- Tells a robot's controller where its cross axis begins, by breaking the light of a slotted sensor.
- Datum: the carriage's left edge face (x outward), the line of two M3 threads in that face (y toward the beam), the middle plane of the sensor's slot (z downward).
- The threads lie at z = 8 and 15. The carriage is 9.5 mm thick in y, with the threads in its middle.
- The slot is 5 mm wide and runs along x. Its light crosses at y = 23.75 and its floor lies at y = 27.75.
- At the end of travel the light is at x = 17. The carriage may run up to 5 mm further into its bumper, and the light must stay broken.
- Passes at up to 600 mm/s without touching; no load.
- 300 a year.

The sensor sits well behind the screw line, so the flag has to reach sideways as well as outward. I cut one L-shaped blank from 1.2 mm steel sheet and bend it once. The foot, 8 mm wide, lies on the carriage's edge with two M3 screws. The blade stands at right angles to it, in the slot's middle plane, with 1.9 mm free on each side.

The blade's arm reaches to y = 26.25. That is 2.5 mm past the light, and 1.5 mm short of the slot's floor. It covers x = 10 to 22, so the signal comes 5 mm before the end of travel. With 5 mm of bumper squeeze the light sits at x = 12 and is still covered.

Laser cutting and one bend need no special tool. The flag is tumbled and zinc-plated.

The part in build123d (millimetres):

```python
"""Long flag. The origin is the brief's, but the axes are not: z here is the brief's x (outward), x is its z (downward), and -y is its y (toward the beam)."""

import math
from build123d import *

THIN = 1.21
CLEAR = {3: 3.4, 4: 4.5, 5: 5.5, 6: 6.6, 8: 9}
COUNTERBORE = {3: 6.2, 4: 7.8, 5: 9.5, 6: 11}
RIGHT = (1, 0, 0)
BACK = (0, 1, 0)
UP = (0, 0, 1)


def grid(xs, ys):
    return [(x, y) for x in xs for y in ys]


def corners(across, along, x=0, y=0):
    return grid((x - across / 2, x + across / 2), (y - along / 2, y + along / 2))


SENSOR_BEAM = 7
FLAG_L, FLAG_SCREWS, FLAG_BITE = 22, (8, 15), 2.5  # every flag reaches so far past its light beam
FLAG_GAP = SENSOR_BEAM - FLAG_BITE
RAIL15 = dict(w=15, h=15, pitch=60, m=4, sink=5.3, step=2, top=28, gap=4.3, wide=34, long=61.4, holes=corners(26, 26), deep=5)
SEAT_Y = 554.5
BAND_Y = SEAT_Y - RAIL15["step"]
X_CARRIAGE_T = 9.5
X_CARRIAGE_Y = SEAT_Y - RAIL15["top"]
LONG_REACH = BAND_Y - X_CARRIAGE_Y + X_CARRIAGE_T / 2 - FLAG_GAP


def block(xs, ys, zs, mode=Mode.ADD):
    with Locations((sum(xs) / 2, sum(ys) / 2, sum(zs) / 2)):
        Box(abs(xs[1] - xs[0]), abs(ys[1] - ys[0]), abs(zs[1] - zs[0]), mode=mode)


def span(width, middle=0):
    return middle - width / 2, middle + width / 2


def spots(way, level, points):
    """Places on a face that looks along `way` and lies at `level`; the points give the other two coordinates."""
    axis = [abs(v) for v in way].index(1)
    return [Plane((*p[:axis], level, *p[axis:]), x_dir=BACK if axis == 0 else RIGHT, z_dir=way).location for p in points]


def drill(places, d, depth):
    with Locations(*places):
        Cylinder(d / 2, depth, align=(Align.CENTER, Align.CENTER, Align.MAX), mode=Mode.SUBTRACT)


def countersink(places, d, mouth):
    with Locations(*places):
        Cone(d / 2, mouth / 2, (mouth - d) / 2, align=(Align.CENTER, Align.CENTER, Align.MAX), mode=Mode.SUBTRACT)


def clearance(places, m, depth, sunk=0, flush=False):
    drill(places, CLEAR[m], depth)
    if sunk:
        drill(places, COUNTERBORE[m], sunk)
    if flush:
        countersink(places, CLEAR[m], 2.24 * m)


def outline(*points, mode=Mode.ADD):
    """A closed outline in the open sketch; a third number rounds that corner."""
    with BuildSketch(mode=Mode.PRIVATE) as shape:
        Polygon(*[p[:2] for p in points], align=None)
        for x, y, radius in [p for p in points if len(p) > 2 and p[2] > 0]:
            fillet(shape.vertices().sort_by_distance((x, y, 0))[0], radius)
    add(shape.sketch, mode=mode)


def wall(line, thickness, bend=None):
    """An even wall to the left of a line; its corners take their own radii, or all the inside radius `bend`."""
    ways = [(Vector(*b[:2]) - Vector(*a[:2])).normalized() for a, b in zip(line, line[1:])]
    near, far = [], []
    for p, a, b in zip(line, ways[:1] + ways, ways + ways[-1:]):
        turn = round(a.cross(b).Z, 6)
        out = Vector(-a.Y - b.Y, a.X + b.X) * (thickness / (1 + a.dot(b)))
        radius = 0 if not turn else p[2] if bend is None else bend + thickness * (turn > 0)
        near.append((p[0], p[1], radius))
        far.append((p[0] + out.X, p[1] + out.Y, radius and radius - math.copysign(thickness, turn)))
    outline(*near, *far[::-1])


reach = -LONG_REACH

with BuildPart() as flag:
    with BuildSketch(Plane.XZ):
        wall([(-THIN / 2, FLAG_L), (-THIN / 2, 0), (FLAG_SCREWS[1] + 4, 0)], THIN, THIN)
    extrude(amount=4, both=True)
    block(span(THIN), (0, reach), (FLAG_L - 12, FLAG_L))
    clearance(spots(UP, THIN, [(x, 0) for x in FLAG_SCREWS]), 3, THIN)

result = flag.part
```
